- The surface a carer's shoe presses on a foot pedal.
- Datum: the top of the pedal's steel floor, in the middle, on the line of its two screw holes.
- Steel floor: starts 22 in front of the datum. Screws of 4.2 come up through it 100 to each side.
- Side flanges: 3 thick, outer faces 158 from the middle, with a 3 bend radius inside. They stand 14 high as far as 24 behind the datum, then rise to 21 at 30 behind.
- A rubber mat begins 37 behind.
- Load: 500 N from one foot, anywhere on it.
- The steel's front edge and corners must not meet a shin or a shoe.
- Wet soles and disinfectant.
- 20 a year.

A foot needs a broad, blunt surface over thin steel. Twenty a year don't pay for a mould, so I rout the tread from ABS plate, which stands wet floors.

It is 23 thick and lies on the steel. It reaches 11 past the flanges at each side and well past the front edge, and its upper edge is rounded to 6. Four grooves, 4 wide and 1.2 deep, give the sole some grip.

The flanges sink into slots cut from below. These are 14.6 deep, which clears the 14 high flange and leaves 8.4 of plastic over it. From 20 behind the datum the slots go right through, because there the flanges rise almost to the tread's top. They are 7 wide, mostly toward the inside, to clear the bend.

The plastic over the flange has to hold the rim outside it, and that sets the tread's thickness. A foot's 500 N on the rim, 11.5 from the slot's inner side, bends a strip 46 long. A tread 17 thick would leave only 2.4 there: 500 × 11.5 / (46 × 2.4² / 6) = 130 MPa, and ABS yields at about 40. With 8.4 it is 11 MPa.

The two screw holes are blind, 3.4 across and 12 deep. They lie between the middle grooves, so nothing shows on top.

The part in FreeCAD (millimetres):

```python
"""Tread. x runs to the rear; z = 0 is the underside of the pedal's steel floor, 3 below the datum."""

import math
import FreeCAD as App
import Part
from FreeCAD import Vector

HANDS = (-1, 1)
PEDAL_HALF = 158
PEDAL_T = 3
TREAD_HALF = 169
TREAD_T = 23  # leaves 8.4 over the pedal's side flanges, which holds the rim outside them
TREAD_EDGE = 6
TREAD_GROOVE = 1.2


def outline(corners, z):
    """A face at height z from corners (x, y, radius)."""
    points = [Vector(x, y, z) for x, y, radius in corners]
    runs = []
    for k, (x, y, radius) in enumerate(corners):
        come = (points[k] - points[k - 1]).normalize()
        go = (points[(k + 1) % len(points)] - points[k]).normalize()
        half = come.getAngle(go) / 2
        back = radius * math.tan(half)
        inward = (go - come).normalize()
        runs.append((points[k] - come * back, points[k] + inward * (radius / math.cos(half) - radius), points[k] + go * back))
    edges = []
    for last, run in zip(runs[-1:] + runs, runs):
        if (run[0] - last[-1]).Length > 1e-6:
            edges.append(Part.LineSegment(last[-1], run[0]).toShape())
        edges.append(Part.Arc(*run).toShape())
    return Part.Face(Part.Wire(edges))


def rectangle(x, y, radius):
    return [(x[0], y[0], radius), (x[1], y[0], radius), (x[1], y[1], radius), (x[0], y[1], radius)]


def pad(z, corners, depth):
    """Extrudes an outline of corners upward from height z."""
    return outline(corners, z).extrude(Vector(0, 0, depth))


TREAD_SCREWS = [(0, -100), (0, 100)]
TREAD_PLAN = [(36, -TREAD_HALF, 8), (36, TREAD_HALF, 8), (-30, TREAD_HALF, 20), (-44, 0, 900), (-30, -TREAD_HALF, 20)]
TREAD_GROOVES = [rectangle((x - 2, x + 2), (22 - TREAD_HALF, TREAD_HALF - 22), 2) for x in (-18, -6, 6, 18)]
TREAD_RELIEFS = [(rectangle((x, 46), sorted((hand * (PEDAL_HALF - 6.5), hand * (PEDAL_HALF + 0.5))), 3.5), depth) for x, depth in ((-26, 14.6), (20, TREAD_T)) for hand in HANDS]  # for the pedal's side flanges

top = PEDAL_T + TREAD_T
tread = pad(PEDAL_T, TREAD_PLAN, TREAD_T)
tread = tread.makeFillet(TREAD_EDGE, [e for e in tread.Edges if e.CenterOfMass.z > top - 0.01])
for groove in TREAD_GROOVES:
    tread = tread.cut(pad(top - TREAD_GROOVE, groove, TREAD_GROOVE))
for relief, depth in TREAD_RELIEFS:
    tread = tread.cut(pad(PEDAL_T, relief, depth))
for x, y in TREAD_SCREWS:
    tread = tread.cut(Part.makeCylinder(3.4 / 2, 12, Vector(x, y, PEDAL_T)))

result = tread.removeSplitter()
Part.show(result)
```
